A gripper's wrist flange must be carried over an ejector housing 49 mm wide and 22 mm high, which stands in the middle of the deck (origin there, z up). The deck offers M5 threads at (±16, ±31.5) and 4 mm dowels standing 4 mm high at (0, ±31.5); the flange lies at z = 28, with M5 screws at (±7, ±31.5) that reach 10.5 mm down, and needs locating at (0, ±31.5). A throttle at x = -28.5, y = 0 must stay free for an 8 mm box spanner, the load is a centred pull of 148 N, and 1,500 supports are needed a year.

Seen along x, the part is a plain channel turned upside down, so it is sawn from a 6063-T6 extrusion and then only drilled, counterbored, tapped and reamed.

The legs stand at y = ±31.5, right under the flange's screws, and each carries 74 N. Strength doesn't size them. They are 11 mm thick because the deck screws' heads need 9 mm counterbores, which leaves 1 mm of wall on each side. The gap between the legs is 52 mm, 1.5 mm clear of the housing on each side, and the 3 mm web passes 3 mm above it.

At 44 mm long, the part ends 6.5 mm short of the throttle's axis, enough for a slim box spanner. The deck screws' heads are sunk 6 mm, so the flange lies flat over them. The upper dowel holes are tight and hold their dowels; the lower ones slide over the deck's.

The model, in FreeCAD:

```python
"""Flange support. Bridges the ejector housing and takes the load from the base to the flange."""

import math
import FreeCAD as App
import Part
from FreeCAD import Vector


def both(*spots):
    """Each spot and its mirror images about the X and Y axes."""
    return sorted({(sx * x, sy * y) for x, y in spots for sx in (-1, 1) for sy in (-1, 1)})


M5 = (5, 0.8, 4.2)
CLEAR_M5 = 5.5
SPOT_M5 = 9
RUN_OUT = 2  # pitches that a blind hole is drilled past its thread
DRILL_POINT = 140
DOWEL_PILOT = 3.8
DOWEL_TIGHT, DOWEL_SUNK = 3.98, 6  # the hole in the piece that holds the dowel
DOWEL_FREE, DOWEL_ROOM = 4.03, 4.5  # and in the piece that it locates
REAM_LEAD = 0.6  # the pilot hole goes so far past the reamer
PLATE_Z, PLATE_T = 20, 3
BASE_Z, BASE_H = PLATE_Z + PLATE_T, 15
DECK_Z = BASE_Z + BASE_H
WRIST_Z = 66
SUPPORT_L, LEG_Y, LEG_T, WEB_T, SUPPORT_R = 44, 31.5, 11, 3, 2
SUPPORT_H = WRIST_Z - DECK_Z
SUPPORT_SCREWS, SUPPORT_DOWELS = both((16, LEG_Y)), both((0, LEG_Y))
FLANGE_SCREWS, FLANGE_DOWELS = [(x, s * LEG_Y) for x in (-7, 7) for s in (-1, 1)], both((0, LEG_Y))
SUPPORT_SCREW_SUNK, FLANGE_THREAD = 6, 12


def sink(d, depth):
    return Part.makeCylinder(d / 2, depth, Vector(0, 0, -depth))


def lead_in(d, size):
    return Part.makeCone(d / 2, d / 2 + size, size, Vector(0, 0, -size))


def point_length(d):
    return d / 2 / math.tan(math.radians(DRILL_POINT / 2))


def drilled(d, depth):
    length = point_length(d)
    point = Part.makeCone(0, d / 2, length, Vector(0, 0, -depth - length))
    return sink(d, depth).fuse(point)


def tapped(thread, depth):
    d, pitch, core = thread
    return drilled(core, depth + RUN_OUT * pitch).fuse(sink(d, depth))


def reamed(d, depth):
    return drilled(DOWEL_PILOT, depth + REAM_LEAD).multiFuse([sink(d, depth), lead_in(d, 0.3)])


def support_section():
    """Across the bridge: y and z."""
    outer, inner = LEG_Y + LEG_T / 2, LEG_Y - LEG_T / 2
    points = [
        (-outer, 0),
        (-inner, 0),
        (-inner, SUPPORT_H - WEB_T),
        (inner, SUPPORT_H - WEB_T),
        (inner, 0),
        (outer, 0),
        (outer, SUPPORT_H),
        (-outer, SUPPORT_H),
    ]
    points.append(points[0])
    return Part.Face(Part.makePolygon([Vector(-SUPPORT_L / 2, y, z) for y, z in points]))


support = support_section().extrude(Vector(SUPPORT_L, 0, 0))
corners = [
    e
    for e in support.Edges
    if abs(e.CenterOfMass.z - (SUPPORT_H - WEB_T)) < 1e-4 and abs(e.BoundBox.XLength - SUPPORT_L) < 1e-4
]
support = support.makeFillet(SUPPORT_R, corners)

screw_hole = sink(CLEAR_M5, SUPPORT_H).fuse(sink(SPOT_M5, SUPPORT_SCREW_SUNK))
flange_thread = tapped(M5, FLANGE_THREAD)
flange_dowel = reamed(DOWEL_TIGHT, DOWEL_SUNK)
support_dowel = reamed(DOWEL_FREE, DOWEL_ROOM).rotated(Vector(0, 0, 0), Vector(1, 0, 0), 180)

holes = [screw_hole.translated(Vector(x, y, SUPPORT_H)) for x, y in SUPPORT_SCREWS]
holes += [flange_thread.translated(Vector(x, y, SUPPORT_H)) for x, y in FLANGE_SCREWS]
holes += [flange_dowel.translated(Vector(x, y, SUPPORT_H)) for x, y in FLANGE_DOWELS]
holes += [support_dowel.translated(Vector(x, y, 0)) for x, y in SUPPORT_DOWELS]

result = support.cut(holes).removeSplitter()
Part.show(result)
```
